Each side of a greased ball bearing is closed by a rubber lip, and this piece carries that lip. It stays still with the outer ring.

Take the ledge it rests on as z = 0, with z pointing out of the bearing. The ledge runs from 73.2 to 79.2 mm diameter. Above it the ring has a groove 79.2 across up to z = 1.5, then a narrower mouth of 78 that the piece must enter through. The lip rubs on a 59.8 mm land; leave about 2 mm a side for the rubber to flex. Rubber is also bonded on the outer face, out to 75 mm. The cage turns 0.7 below z = 0, and a flinger turns at z = 2.1.

Regreasing can push outward with 2 bar, some 420 N. It must not come out, and there's no room for a loose retaining ring. 60,000 a year.

It has to be slim, stiff and able to grow once it is inside, so it is a cupped ring of soft DC01 strip, 0.6 mm thick, blanked, pressed and phosphated so that the rubber bonds.

In place, the rim is 79.2 mm across and 1.5 high, which fills the groove. It stands 0.6 mm a side behind the 78 mm mouth, and that ledge takes the 420 N. To get in, the rim is first pressed narrower and taller: 77.9 mm across and 2.15 high. Pushed down in the bearing, it spreads into the groove, so no retaining ring is needed.

The bore is 64 mm, leaving 2.1 mm a side for the rubber. The flat lies directly on the ledge, clear of the cage. The bend has an inside radius of 0.4 mm.

The part in OpenSCAD (millimetres):

```openscad
// Seal washer. Cupped washer. It goes in through the ring's mouth with a narrower, taller rim, which is then pressed down and spreads into the groove.

$fn = 360;

SEAL_GROOVE_D = 79.2;
SEAL_W = 1.5;
WASHER_BORE = 64;
WASHER_T = 0.6;
WASHER_BEND = 0.4;  // inner radius of the bend
outside = SEAL_GROOVE_D;

rim = (outside - WASHER_T) / 2;  // middle of the rim's wall
height = SEAL_W + (SEAL_GROOVE_D - outside) / 2;

bend_r = WASHER_BEND + WASHER_T;  // outer radius of the bend
bend_x = outside / 2 - bend_r;
bend_steps = 24;

// Quarter arc about the bend's centre, from the floor up to the rim
function bend(r) = [
    for (i = [0 : bend_steps])
        let (a = -90 + 90 * i / bend_steps)
            [bend_x + r * cos(a), bend_r + r * sin(a)]
];

function reversed(points) = [for (i = [len(points) - 1 : -1 : 0]) points[i]];

module profile() {
    polygon(concat(
        [[WASHER_BORE / 2, 0]],
        bend(bend_r),
        [[rim + WASHER_T / 2, height], [rim - WASHER_T / 2, height]],
        reversed(bend(WASHER_BEND)),
        [[WASHER_BORE / 2, WASHER_T]]
    ));
}

module washer() {
    rotate_extrude() profile();
}

washer();
```
